The fixed core of a small single-phase fan motor is a pack of 14 equal sheets, 7 mm high. This brief is for one sheet.

- Inside: a tube 8.6 mm across, to which the pack is glued.
- Outside: a four-pole ring magnet with an 18.2 mm bore, turning at 13,000 rpm. The field reverses four times a turn.
- Flux: 18 µWb a pole through the pack.
- Four coils, each of 64 turns of 0.17 mm wire, wound in place by a flyer. Plastic liners take up 0.65 mm along the steel.
- On the last sheet: a plastic end plate with four pockets, 1.2 mm wide and 0.3 mm deep, for that sheet's pegs. They let the pack in one way up only, since an upturned pack would start the motor in the wrong sense.
- The motor must not come to rest at a dead point, and must always start in the same sense.
- The pack must hold together for winding without a separate joining step.
- Air up to 60 °C.
- 7,000,000 sheets a year.

Fast field reversals call for thin electrical steel, here M400-50A at 0.5 mm. Seven million a year pays for a progressive die that also stacks the pack.

The teeth are 2 mm wide: 18 µWb / (2 × 7 mm²) = 1.3 T. The yoke carries half the flux in 1.02 mm, at nearly the same level. The slots run from radius 5.35 to 8 mm, which leaves 1.35 mm of depth for wire between the liners. Their 1.6 mm openings let the flyer lay the wire in.

The bore is 8.65 mm, a glue fit on the tube. Each pole shoe's radius grows from 8.6 to 8.8 mm along its arc. The uneven gap draws the magnet to rest beside the dead point, always on the same side.

Four half-sheared pegs, 1 mm across and 0.25 mm high, stand at the tooth roots. Each grips by 0.02 mm in the pit of the next sheet.

The last sheet of each pack has four 0.98 mm holes right through in place of pegs and pits, cut by punches that come down only for every 14th sheet. The pegs of the sheet before grip in them as in pits. With pegs on all 14 sheets, the last would lock into the next pack, and the packs wouldn't come apart in the die. The program draws the sheet with pegs, of which a pack takes 13; with LAST set to True it draws the last sheet. The end plate's pockets stay empty, so the nest that loads the pack must keep it the right way up: cut to the shoes' outline with 0.05 mm of play, it refuses an upturned pack.

CAD program (FreeCAD, mm):

```python
"""Lamination. A peg at the root of each tooth grips in the pit of the next sheet; the last sheet of a pack has holes instead."""

import math

import FreeCAD as App
import Part
from FreeCAD import Vector

POLES = 4
SHEET_T = 0.5
CORE_R, SHOE_R, YOKE_R, CORE_BORE, TOOTH_W, SLOT_W, SLOT_CORNER, GAP_TAPER = 8.8, 8, 5.35, 8.65, 2, 1.6, 0.3, 0.2
PEG_D, PEG_H, PEG_R, PEG_GRIP = 1, 0.25, 5.25, 0.02  # half-sheared pegs, which lock the sheets into a pack
LAST = False  # True draws the last sheet of a pack, False the 13 before it


def polar(r, angle):
    return Vector(r * math.cos(math.radians(angle)), r * math.sin(math.radians(angle)), 0)


def polar_array(shape, start=0):
    return [shape.rotated(Vector(0, 0, 0), Vector(0, 0, 1), start + i * 360 / POLES) for i in range(POLES)]


def slots():
    """The four winding slots and their openings."""
    ring = Part.makeCylinder(SHOE_R, SHEET_T).cut(Part.makeCylinder(YOKE_R, SHEET_T))
    tooth = Part.makeBox(CORE_R, TOOTH_W, SHEET_T, Vector(CORE_R / 2, -TOOTH_W / 2, 0))
    windings = ring.cut(polar_array(tooth))
    corners = [edge for edge in windings.Edges if edge.BoundBox.ZLength > SHEET_T / 2]
    windings = windings.makeFillet(SLOT_CORNER, corners)
    opening = Part.makeBox(2.4, SLOT_W, SHEET_T, Vector(SHOE_R - 2.4 / 2, -SLOT_W / 2, 0))
    return windings.fuse(polar_array(opening, 45))


def core_outline():
    """Each shoe falls away toward one end, so that the rotor parks off its dead point."""
    edges = []
    for at in range(0, 360, 360 // POLES):
        start, end = polar(CORE_R - GAP_TAPER, at - 45), polar(CORE_R, at + 45)
        edges.append(Part.Arc(start, polar(CORE_R - GAP_TAPER / 2, at), end).toShape())
        edges.append(Part.makeLine(end, polar(CORE_R - GAP_TAPER, at + 45)))
    return Part.Wire(edges)


core = Part.Face(core_outline()).extrude(Vector(0, 0, SHEET_T))
blank = core.cut(Part.makeCylinder(CORE_BORE / 2, SHEET_T)).cut(slots())

peg = Part.makeCylinder(PEG_D / 2, PEG_H, Vector(PEG_R, 0, SHEET_T))
pit = Part.makeCylinder((PEG_D - PEG_GRIP) / 2, PEG_H, Vector(PEG_R, 0, 0))
sheet = blank.fuse(polar_array(peg)).cut(polar_array(pit))

# The last sheet of a pack: the pegs of the sheet before grip in its holes, and it can't lock into the next pack
hole = Part.makeCylinder((PEG_D - PEG_GRIP) / 2, SHEET_T, Vector(PEG_R, 0, 0))
last_sheet = blank.cut(polar_array(hole))

result = last_sheet if LAST else sheet
Part.show(result)
```
